Two corners of our deep-sea lander have a tube stand that holds up a stack of foam blocks. I need the level member that ties the stand's beam to an upright beside it.

Measure from the point where its axis crosses the beam's axis. The beam is 30 mm tube, level, at 45° to this member. The upright is 30 mm tube, vertical, with its axis 320 mm from that point. Both are titanium grade 2, and both stay whole.

The stack weighs 1,330 N in air, and the crane can double that. Let one member take half of the doubled load, 1,330 N across its length, with both ends held against turning. It works in seawater at 6,000 m, where the pressure is 61 MPa. We need 12 a year.

The load bends the member in an S, with 1,330 × 320 / 2 = 213 N m at each end. A 30 × 2 tube has a section modulus of 1,155 mm³, so it sees 184 MPa, against a yield of 275 for titanium grade 2. The same grade as its neighbours also welds to them without a change of filler and can't corrode against them.

It is sawn from tube and coped at both ends. One saddle lies at 45° for the beam and the other is square for the upright. Both are cut to 30.25 mm, which leaves a small gap for fit-up before TIG welding.

The welds close both ends. A sealed tube would carry 61 × 15 / 2 = 457 MPa round its wall at depth and collapse, so a 6 mm hole goes through both walls and lets it flood.

The model, in FreeCAD:

```python
"""Stand branch."""

import FreeCAD as App
import Part
from FreeCAD import Vector

RAIL_Y = 770
COPE_PLAY = 0.25
FLOOD_D = 6
STAND_D = 30
STAND_WALL = 2
STAND_FORK = 450


def cross_drill(body, at, along, d, length=120):
    way = Vector(*along).normalize()
    return body.cut(Part.makeCylinder(d / 2, length, Vector(*at) - way * (length / 2), way))


def cope(body, at, along, mate_d):
    """The saddle that fits a tube's end onto another tube."""
    return cross_drill(body, at, along, mate_d + COPE_PLAY, 150)


def strut(d, wall, start, end, copes=()):
    """A straight tube along X. Each cope is (x, the mate's direction, the mate's diameter)."""
    length = end - start
    tube = Part.makeCylinder(d / 2, length).cut(Part.makeCylinder(d / 2 - wall, length))
    tube.Placement = App.Placement(Vector(start, 0, 0), App.Rotation(Vector(1, 1, 1), 120))
    for x, along, mate_d in copes:
        tube = cope(tube, (x, 0, 0), along, mate_d)
    return cross_drill(tube, ((start + end) / 2 + d, 0, 0), (0, 0, 1), FLOOD_D)


span = RAIL_Y - STAND_FORK

result = strut(STAND_D, STAND_WALL, 0, span, [(0, (1, 1, 0), STAND_D), (span, (0, 0, 1), STAND_D)])
Part.show(result)
```
